A travelling deck tows one end of a cable drag chain. The part asked for here holds that end on the deck's end wall.

Requirements:
- Datum: the wall's outer face, at the middle of its width, level with the underside of the chain's end bracket. The wall is 12 mm plate of S355.
- The bracket is 200 mm wide, 36 mm long and 4 mm thick. It lies flat, from 34 to 70 mm out from the wall, and has two holes for M6 screws, 52 mm out and 80 mm either side of the middle.
- Cables go on through an opening in the wall, 200 mm wide, from 10 to 66 mm above the datum. Keep it clear.
- Load: 200 N down and 300 N along the travel, reversing with each run.
- 40 a year, indoors, painted with the deck.

A flat shelf welded to the wall does the job: 70 mm deep and 200 mm wide, just as far as the bracket reaches. Its upper face is at the datum, so it stays 10 mm below the cable opening.

Strength hardly matters. The chain, 60 mm high, loads the bracket at its outer end, 70 mm from the wall, and pulls at half its height, 35 mm above the middle of the plate. At the wall, 200 N × 70 mm + 300 N × 35 mm = 24.5 N·m, which puts 7.4 MPa into a section of 200 × 10 mm. The thickness comes from the thread instead. An M6 × 12 screw through the 4 mm bracket reaches 8 mm into the shelf, and 10 mm of plate holds all of that without a nut, which would be awkward to reach underneath.

It is laser cut from S355, the same steel as the wall, and the two holes are tapped M6.

The part in FreeCAD (millimetres):

```python
"""Chain arm."""

import FreeCAD as App
import Part
from FreeCAD import Vector

X_CHAIN_W = 200
X_CHAIN_HOLE = 80
CHAIN_FOOT = 36
CHAIN_ARM = 70

part = Part.makeBox(CHAIN_ARM, X_CHAIN_W, 10, Vector(0, -X_CHAIN_W / 2, -10))
for y in (-X_CHAIN_HOLE, X_CHAIN_HOLE):
    part = part.cut(Part.makeCylinder(6 / 2, 10, Vector(CHAIN_ARM - CHAIN_FOOT / 2, y, -10)))

result = part
Part.show(result)
```
